Side trims on a rental cleaning robot are pulled off by hand for service and pushed back on, many times. Pegs on the trim do the holding.

- The trim is 3 mm ABS, and its inner face stands 10 mm off a 3 mm metal sheet.
- The sheet has rubber grommets with a 10 mm bore, and lips 2 mm thick on both faces.
- The peg stays on the trim for good and lets go of the grommet at a firm pull.
- It sets the trim's distance from the sheet.
- Behind the sheet there is at least 15 mm of free depth.
- 2,000 a year are needed, and other trims use pegs of other lengths.

At 2,000 a year, with other lengths beside it, a mould doesn't pay, so I turn the peg from bar. ABS is the choice because the trim is ABS, and the two bond as one material.

A shoulder 16 mm in diameter fills the 8 mm between grommet and trim. It sets the distance and gives 200 mm² to bond on. The neck is 10 mm in diameter and 7.2 mm long, so the grommet's 7 mm sits in it without being squeezed.

Behind the neck the head swells to 11.2 mm. That is 0.6 mm a side, which the rubber gives way to and the peg doesn't have to, so repeated use wears a cheap grommet. The head tapers to 7.6 mm at the tip and finds the bore even when the trim is held a little askew. It reaches 8.2 mm behind the sheet.

The part in FreeCAD (millimetres):

```python
"""Trim peg."""

import FreeCAD as App
import Part
from FreeCAD import Vector

T = 3  # the metal sheet that holds the grommets
WALL = 3
TRIM_H = 13
PEG_D = 10
GROMMET_LIP = 2


PEG_NECK = (-T - GROMMET_LIP - 0.2, GROMMET_LIP)


def peg(high):
    """Bonded into a trim whose inner face is at z = high; the metal sheet's face toward the trim is z = 0, and the head snaps through a grommet there"""
    r, (low, top) = PEG_D / 2, PEG_NECK
    tip = Part.makeCone(r - 1.2, r + 0.6, 5, Vector(0, 0, low - 6))
    head = Part.makeCylinder(r + 0.6, 1, Vector(0, 0, low - 1))
    neck = Part.makeCylinder(r, top - low, Vector(0, 0, low))
    base = Part.makeCylinder(8, high - top, Vector(0, 0, top))
    return tip.multiFuse([head, neck, base]).removeSplitter()


def make_trim_peg():
    return peg(TRIM_H - WALL)


result = make_trim_peg()
Part.show(result)
```
